- The larger of two gears on an idler shaft, between motor and axle of an AGV wheel drive.
- It meshes with a 34-tooth motor pinion: module 1, 20° pressure angle, 42.5 mm between centres, teeth up to 11 mm wide.
- Its shaft has a ground seat of 16.045 mm, 10 mm long. One end of the seat is the flank of a 28.75 mm pinion; past the other the shaft drops to 13 mm.
- The housing leaves a room 57 mm across, and 11 mm of length from that pinion's flank.
- The pinion drives a gear on the next shaft, 39.375 mm between centres. That gear's teeth end 1 mm short of the pinion's flank, but its 24 mm hub runs on past the wheel's rim.
- Peak torque to the shaft 10.8 Nm, both ways, at 2,000 rpm.
- Greased for life, no service. 600 a year.

At 42.5 mm centres a 34-tooth pinion calls for 51 teeth, 53 mm over the tips. That leaves 2 mm all round in the housing, and 0.875 mm to the hub on the next shaft.

The wheel is a separate disc because the pinion stands right against it: a hob cutting that pinion would run into a wheel made in one with the shaft. So it is turned from 16MnCr5, hobbed, case-hardened and ground in the bore.

It needs no key. The 16 mm bore is 0.045 mm smaller than the seat, which gives about 260 MPa of pressure. At friction 0.12, over 9 mm between the chamfers, the joint holds roughly 110 Nm against 10.8. A plain bore also keeps the hardened ring free of a notch.

The width is 10 mm, the full length of the seat. The disc has no web or lightening holes, which would save little on so small a gear.

The part in CadQuery (millimetres):

```python
"""Idler wheel. Z runs along the shaft, away from its pinion, whose flank is at z = 25."""

from math import acos, cos, degrees, pi, radians, sin, tan
import cadquery as cq


def polar(radius, angle):
    return radius * cos(radians(angle)), radius * sin(radians(angle))


EDGE = 0.5  # lead-in chamfer
TIP_EDGE = 0.3
PRESSURE_ANGLE, BACKLASH = 20, 0.08
FIRST_M = 1
IDLER_TEETH = 51
FIRST_FACE = (25, 35)
IDLER_SEAT = 16


def flank(module, teeth, low, high, thinner):
    """Radius and half the tooth's angle at three points of an involute flank."""
    pitch, alpha = module * teeth / 2, radians(PRESSURE_ANGLE)
    base = pitch * cos(alpha)
    start = max(low, base)
    half = (pi * module / 2 - thinner) / (2 * pitch) + tan(alpha) - alpha
    radii = [start, start + 0.4 * (high - start), high]
    return [(r, degrees(half - tan(acos(base / r)) + acos(base / r))) for r in radii]


def toothed_bar(module, teeth, z0, z1):
    """A spur gear from z0 to z1 with a tooth on +X, its teeth a little too long."""
    root, step = module * (teeth / 2 - 1.25), 360 / teeth
    side = flank(module, teeth, root, module * (teeth / 2 + 1.1), BACKLASH)
    outline = cq.Workplane("XY", origin=(0, 0, z0))
    for k in range(teeth):
        rising = [polar(r, k * step - a) for r, a in side]
        falling = [polar(r, k * step + a) for r, a in side[::-1]]
        outline = outline.lineTo(*rising[0]) if k else outline.moveTo(*rising[0])
        outline = (
            outline.threePointArc(*rising[1:])
            .lineTo(*falling[0])
            .threePointArc(*falling[1:])
        )
    return outline.close().extrude(z1 - z0)


blank = (
    cq.Workplane("XY", origin=(0, 0, FIRST_FACE[0]))
    .circle(FIRST_M * (IDLER_TEETH + 2) / 2)
    .extrude(FIRST_FACE[1] - FIRST_FACE[0])
    .edges("%CIRCLE")
    .chamfer(TIP_EDGE)
    .faces(">Z")
    .workplane()
    .hole(IDLER_SEAT)
    .edges(cq.selectors.RadiusNthSelector(0))
    .chamfer(EDGE)
)

result = blank.intersect(toothed_bar(FIRST_M, IDLER_TEETH, *FIRST_FACE))
```
